With the power off, users move one axis of a microscope stage by turning its ball screw by hand. Design what they turn. The screw ends in a 5 mm shaft that stands 11 mm out of a flat end plate, with a flat 0.5 mm deep along its last 8 mm. A cover lies 18 mm below the shaft's axis, and fingers need to get between. One turn moves the table 2 mm, and rough renters will force it with up to 0.45 N m at the end of travel. It also spins with the motor at 1,800 rpm, so it must run true and have nothing that catches. Gloved and bare hands, dry lab, 200 a year.

It is a round part that must run true at 1,800 rpm, so it is turned, in C360 brass with a 5 µm nickel coat for handling.

At 22 mm diameter, 0.45 N m takes about 20 N from each of two opposed fingers, and 7 mm stays free above the cover. That is too low for a finger, about 15 mm thick, to pass under the knob, so as drawn it misses the need for fingers to get between: it can only be pinched at its sides, near the height of its axis, and turned in short strokes. It must get a round dimple in its outer face, 9 mm wide, 1.5 deep and 5.5 off the axis, with a rounded edge that doesn't catch. A fingertip in it takes the knob through whole turns and reaches 5.5 + 7.5 = 13 mm from the axis, 5 mm short of the cover. The 0.4 g of brass that it takes out unbalances the knob by less than 0.1 N at 1,800 rpm. The knob is 15 mm long and stands 1 mm off the end plate. Two shallow grooves, 0.6 mm deep, run round it and keep the fingers from slipping off endwise, without sharp edges. Against turning they give no hold: there the fingers rely on friction.

The bore is 5.02 mm and 11 deep; the shaft enters by 10. An M3 set screw 6.25 mm from the inner face lands on the shaft's flat, so turning doesn't rest on friction alone. Its hole opens in the wider groove. An M3 x 8 reaches 10 mm from the axis there and the groove's floor is at 10.4, so the screw stays below the surface as the knob spins.

CAD program (CadQuery, mm):

```python
"""Knob. Built about the shaft's axis on its inner face, which stands 1 mm off the end plate; Z points away from the plate."""

import cadquery as cq

LEAD_IN = 0.5
KNOB_D = 22
KNOB_L = 15
KNOB_EDGE = 0.8
KNOB_BORE, KNOB_BORE_DEPTH, KNOB_DRILL, KNOB_DRILL_DEPTH = 5.02, 11, 4.8, 11.8
KNOB_GROOVES, KNOB_GROOVE_R, KNOB_GROOVE_DEPTH = [(5.7, 6.8), (11.6, 11.6)], 1.5, 0.6
KNOB_SCREW_Z = sum(KNOB_GROOVES[0]) / 2

knob = (
    cq.Workplane("XY")
    .circle(KNOB_D / 2)
    .extrude(KNOB_L)
    .faces(">Z")
    .edges()
    .chamfer(KNOB_EDGE)
    .cut(cq.Workplane("XY").circle(KNOB_BORE / 2).extrude(KNOB_BORE_DEPTH))
    .cut(cq.Workplane("XY").circle(KNOB_DRILL / 2).extrude(KNOB_DRILL_DEPTH))
    .faces("<Z")
    .edges()
    .chamfer(LEAD_IN)
)

centre = KNOB_D / 2 - KNOB_GROOVE_DEPTH + KNOB_GROOVE_R
for start, end in KNOB_GROOVES:
    groove = cq.Workplane("XZ").pushPoints([(centre, (start + end) / 2)])
    if end > start:
        groove = groove.slot2D(end - start + 2 * KNOB_GROOVE_R, 2 * KNOB_GROOVE_R, 90)
    else:
        groove = groove.circle(KNOB_GROOVE_R)
    knob = knob.cut(groove.revolve(360, (0, 0, 0), (0, 1, 0)))

# for the M3 set screw
knob = knob.cut(cq.Workplane("YZ", origin=(0, 0, KNOB_SCREW_Z)).circle(3 / 2).extrude(KNOB_D / 2))

result = knob
```
